Needed: 100 a year, two per robot. The part crosses the end of a welded steel frame and carries the two plates that the bumper bolts to.

Measured from the robot's centre line, it is fixed to the flat outer face of an upright 60 mm wide. The two bumper plates, 8 mm thick and 42 mm high, close its ends, with their inner faces 73 mm to each side. Its axis is level with the middle of those plates. Between upright and bumper there are 98 mm.

When the robot drives against a stake it pushes with 757 N. The stake may stand 200 mm to one side, and may touch 63 mm below the part's axis. It lives outdoors and is coated together with the frame.

An off-centre stake is the hard case. With the plates' middles 154 mm apart, one of them takes 757 / 2 + 757 x 200 / 154 = 1.36 kN. It acts 47 mm outside the upright's edge, so the bending moment is 64 N m.

A 25 x 25 mm box tube with a 2 mm wall has a modulus of about 1,190 mm³, which gives 54 MPa. A closed section also resists the twist from a low contact: 48 N m gives about 23 MPa even if one side takes it all.

S235 welds to upright and plates. The tube is sawn square to 146 mm, the distance between the plates. These close both ends, so a 5 mm hole in one wall lets the air out during welding.

CAD program (FreeCAD, mm):

```python
"""Beam."""

import FreeCAD as App
import Part
from FreeCAD import Vector

TUBE = 25
TUBE_WALL = 2
TUBE_R = 4
VENT_D = 5
BEAM_L = 146
width = TUBE
height = TUBE
length = BEAM_L
vent = True


def rounded_bar(w, h, r):
    bar = Part.makeBox(length, w, h, Vector(-length / 2, -w / 2, -h / 2))
    long_edges = [e for e in bar.Edges if abs(e.Length - length) < 1e-6]
    return bar.makeFillet(r, long_edges)


outer = rounded_bar(width, height, TUBE_R)
inner = rounded_bar(width - 2 * TUBE_WALL, height - 2 * TUBE_WALL, TUBE_R - TUBE_WALL)
tube = outer.cut(inner)
if vent:  # lets the air out while both ends are welded shut
    tube = tube.cut(Part.makeCylinder(VENT_D / 2, height, Vector(0, 0, -height)))

result = tube
Part.show(result)
```
